This part leads oil vapour at about 300 °C from a vacuum pump's boiler to its jets, and lifts out for washing through a 135 mm hole; 300 a year. From the boiler floor as datum, it stands round a plinth 129 mm across, beside a 4 mm pin, 6 mm high at 66.8 mm radius, that must aim it; opposite the pin, 110 mm up, an ejector nozzle with a 17.9 mm shank projects 17 mm, 24 mm across; at 256 mm a ring of 76 mm with a 69.4 mm spigot stands on top, with an 80 mm cross bar pulled up beneath by 115 N, and a skirt round the top, 95 mm across inside at that height and widening downward at 20° to the axis, must leave a 2.7 mm jet gap. Oil stands 10 mm deep inside and must return from outside without letting vapour out.

The chimney must stay hot all the way up, or vapour condenses before the jets. Aluminium conducts well, and a deep round shell at 300 a year suits spinning: 1.5 mm sheet of 5052, in three stages.

The foot is 130 mm inside, 0.5 mm a side clear of the plinth, and 133 mm outside, so it passes the 135 mm hole. Above it the shell narrows to 92 mm. The ejector then reaches a radius of only √((46 + 17)² + 12²) = 64 mm and passes too; on a wall as wide as the foot it would catch.

Six 4 mm holes, centred 4 mm above the floor, let oil back in. One notch, 5 mm wide and 6.5 mm high, drops over the pin. All lie below the 10 mm of oil, which seals them against vapour.

The top has a 70 mm hole for the ring's spigot. The cross bar bears on 5 mm beyond it at each end, almost under the ring, so the clamping force hardly bends the sheet. The outer corner is rounded to 4.5 mm and forms the inner side of the 2.7 mm jet gap.

CAD program (FreeCAD, mm):

```python
"""Lower chimney. Its rim rides on the locating pin until the one notch drops over it.

Drawn upside down: z = 0 is the underside of the top, and the foot's rim is at z = 254.5.
Constants in _Z are heights in the pump, where the boiler floor is at 60.
"""

from math import cos, tan

import FreeCAD as App
import Part
from FreeCAD import Vector

FLOOR_Z = 60
JET_T = 1.5
FOOT_R, FOOT_Z, STACK_R, STACK_Z, DECK_Z, DECK_HOLE_R = 65, 115, 44.5, 145, 316, 35
NOTCH_W, NOTCH_H, OIL_HOLE_D, OIL_HOLE_UP, OIL_HOLES = 5, 6.5, 4, 4, range(30, 360, 60)
EJECTOR_R = 9
ARM_Z = 170
BEND_R = 3


def right_of(direction):
    """The unit vector to the right of a direction in the XZ section."""
    return Vector(direction.z, 0, -direction.x).normalize()


def bent_line(points, offset):
    """The edges of a line with rounded corners, moved to its right by offset."""
    edges = []
    start = points[0] + right_of(points[1] - points[0]) * offset
    for before, corner, after in zip(points, points[1:], points[2:]):
        u = (corner - before).normalize()
        v = (after - corner).normalize()
        half = u.getAngle(v) / 2
        setback = BEND_R * tan(half)
        middle = corner + (v - u).normalize() * (BEND_R / cos(half) - BEND_R)
        a = corner - u * setback + right_of(u) * offset
        m = middle + right_of(u + v) * offset
        b = corner + v * setback + right_of(v) * offset
        edges += [Part.LineSegment(start, a).toShape(), Part.Arc(a, m, b).toShape()]
        start = b
    end = points[-1] + right_of(points[-1] - points[-2]) * offset
    edges.append(Part.LineSegment(start, end).toShape())
    return edges


def spun_wall(mandrel, thickness):
    """The section of a sheet that lies on a mandrel's line."""
    first = mandrel[0]
    last = mandrel[-1]
    inner = bent_line(mandrel, 0)
    outer = bent_line(mandrel, thickness)
    rim = Part.LineSegment(last, last + right_of(last - mandrel[-2]) * thickness).toShape()
    middle = Part.LineSegment(first + right_of(mandrel[1] - first) * thickness, first).toShape()
    return Part.Face(Part.Wire(inner + [rim] + outer[::-1] + [middle]))


UNDER_DECK = DECK_Z - JET_T
LOWER_CHIMNEY = [
    Vector(0, 0, 0),
    Vector(STACK_R, 0, 0),
    Vector(STACK_R, 0, UNDER_DECK - STACK_Z),
    Vector(FOOT_R, 0, UNDER_DECK - FOOT_Z),
    Vector(FOOT_R, 0, UNDER_DECK - FLOOR_Z),
]
HOLE_DEPTH = 10


def radial_drill(d, angle, r, z):
    """A drill through the wall at r from the axis, pointing outward."""
    outward = App.Rotation(Vector(0, 0, 1), angle).multVec(Vector(0, -1, 0))
    return Part.makeCylinder(d / 2, 2 * HOLE_DEPTH, outward * (r - HOLE_DEPTH) + Vector(0, 0, z), outward)


chimney = spun_wall(LOWER_CHIMNEY, JET_T).revolve(Vector(0, 0, 0), Vector(0, 0, 1), 360)

drills = [
    Part.makeCylinder(DECK_HOLE_R, 2 * HOLE_DEPTH, Vector(0, 0, -JET_T - HOLE_DEPTH)),
    radial_drill(2 * EJECTOR_R, 0, STACK_R + JET_T, UNDER_DECK - ARM_Z),
]
for a in OIL_HOLES:
    drills.append(radial_drill(OIL_HOLE_D, a, FOOT_R + JET_T, UNDER_DECK - FLOOR_Z - OIL_HOLE_UP))

# The notch is open at the rim
notch = Part.makeBox(
    NOTCH_W, HOLE_DEPTH, 2 * NOTCH_H,
    Vector(-NOTCH_W / 2, FOOT_R - HOLE_DEPTH / 2, UNDER_DECK - FLOOR_Z - NOTCH_H),
)

result = chimney.cut(drills + [notch])
Part.show(result)
```
